Design the plate that closes a vacuum gauge head and carries its contacts. The datum is the square end face of the stainless body, outward positive.

The body's end is 18 mm outside and 17 mm inside, with a 0.1 mm chamfer. The 17 mm bore runs to -2.4 mm, then narrows at 45° to 15 mm. Seven 1 mm pins stand on an 8.2 mm circle at 45° steps, with the eighth place empty. Each is sealed in glass that fires at 1000 °C to 2.6 mm diameter and 3 mm length, and expands about 5 ppm/K. Wires welded to the pins start at -3.4 mm and must not touch the plate. Outside, the plug leaves 1 mm.

The joint to the body must leak less than 1e-9 mbar l/s, and making it must not harm the glass. The plate sees 1 bar either way and 150 °C in bake-out. Quantity: 5,000 a year.

The glass settles the material. The webs between the beads are only 0.54 mm, too thin to hold glass in compression, so the plate must expand with it: Kovar. It is turned from bar, then holes and moat are milled.

The plate is 3 mm thick, the length of the beads. A 16.98 mm pilot centres it in the bore, and a 0.6 mm brim lies on the body's end. The brim keeps the seam shut for a laser butt weld whatever the pilot's play, and is about as thin as the 0.5 mm wall it is welded to.

A moat from 12 to 16 mm diameter, 1.5 mm deep, makes weld heat go down and round before it reaches the glass. It leaves 0.6 mm of metal outside each bead and a 0.49 mm lip. If that lip took the plate's whole edge moment at 1 bar, it would see about 20 MPa.

A 0.5 mm chamfer leads the pilot in and keeps it off the bore's cone.

CAD program (build123d, mm):

```python
"""Header plate. Z = 0 is its inner face, at -2.4 mm from the body's end face; Z points outward."""

from build123d import *

NECK_D = 18
EDGE, BLEND_R = 0.2, 0.4
SEAT_D = 17
DISC_D, MOAT_D, MOAT_H = 12, 16, 1.5
BRIM_T = 0.6  # lies on the body's square end, so the weld seam shuts whatever the pilot's play
HEADER_T, PILOT_PLAY, LEAD_IN, ROOT_R = 3, 0.02, 0.5, 0.1
PILOT_D, PILOT_L = SEAT_D - PILOT_PLAY, HEADER_T - BRIM_T
PINS, PIN_STEP, PIN_CIRCLE = 7, 45, 8.2
BEAD_D = 2.6
GAP_ANGLE = -90  # from the X axis to the empty place


def pin_at(n, inset=0):
    """The place of pin n, or a point that lies inset from it toward the axis."""
    return Vector(PIN_CIRCLE / 2 - inset, 0).rotate(Axis.Z, GAP_ANGLE + n * PIN_STEP)


PIN_PLACES = [pin_at(n + 1) for n in range(PINS)]
UPRIGHT = (Align.CENTER, Align.CENTER, Align.MIN)


def rings(part, d, *heights):
    """The circular edges of diameter d; only those at the given heights, if any are given."""
    return [e for e in part.edges().filter_by(GeomType.CIRCLE)
            if abs(2 * e.radius - d) < 1e-3 and (not heights or any(abs(e.arc_center.Z - z) < 1e-3 for z in heights))]


with BuildPart() as plate:
    Cylinder(PILOT_D / 2, PILOT_L, align=UPRIGHT)
    with Locations((0, 0, PILOT_L)):
        Cylinder(NECK_D / 2, BRIM_T, align=UPRIGHT)
    with BuildSketch(Plane.XY.offset(HEADER_T)):  # the moat leaves a weld lip and keeps its heat from the glass
        Circle(MOAT_D / 2)
        Circle(DISC_D / 2, mode=Mode.SUBTRACT)
    extrude(amount=-MOAT_H, mode=Mode.SUBTRACT)
    with Locations(*PIN_PLACES):
        Hole(BEAD_D / 2)
    chamfer(rings(plate, PILOT_D, 0), LEAD_IN)
    fillet(rings(plate, PILOT_D, PILOT_L), ROOT_R)
    fillet(rings(plate, NECK_D, HEADER_T), BLEND_R)
    chamfer(rings(plate, MOAT_D, HEADER_T), EDGE)

result = plate.part
```
